A small battery cell stands upright in a toy that gets thrown and dropped. It needs a cushion at each end, the same piece top and bottom, to stop it rattling between a plastic floor and a circuit board.

The cell's ends measure 20 x 8 mm. The gap at each end is 0.65 mm. In the floor are two round air holes, 4.6 mm in diameter, on opposite sides of the centre. Their centres are 8.0 mm out, at 50° to the cell's long side, and they must stay open. The cushion has to stay put during hand assembly. Two per toy makes 600,000 a year.

The gap is 0.65 mm, so a 1.0 mm soft foam is squeezed by about a third. It holds the cell without play and still gives in a fall.

The air holes limit the width. Their edges come within 8.0 × sin 50° − 2.3 = 3.8 mm of the cell's long centre line. A 7 mm wide pad reaches 3.5 mm and leaves them open. At 18 mm long it stays 1 mm inside each end of the cell's face.

Self-adhesive strip, cut on a steel-rule die, suits 600,000 flat pieces and needs no separate glue on the line. Corners are rounded to 1 mm. The outline is symmetrical, so it can't be stuck on the wrong way round.

The model, in build123d:

```python
"""Cell pad."""

from build123d import *

PAD_L = 18
PAD_W = 7
PAD_T = 1.0
PAD_CORNER = 1.0

with BuildPart() as pad:
    with BuildSketch():
        RectangleRounded(PAD_L, PAD_W, PAD_CORNER)
    extrude(amount=PAD_T)

result = pad.part
```
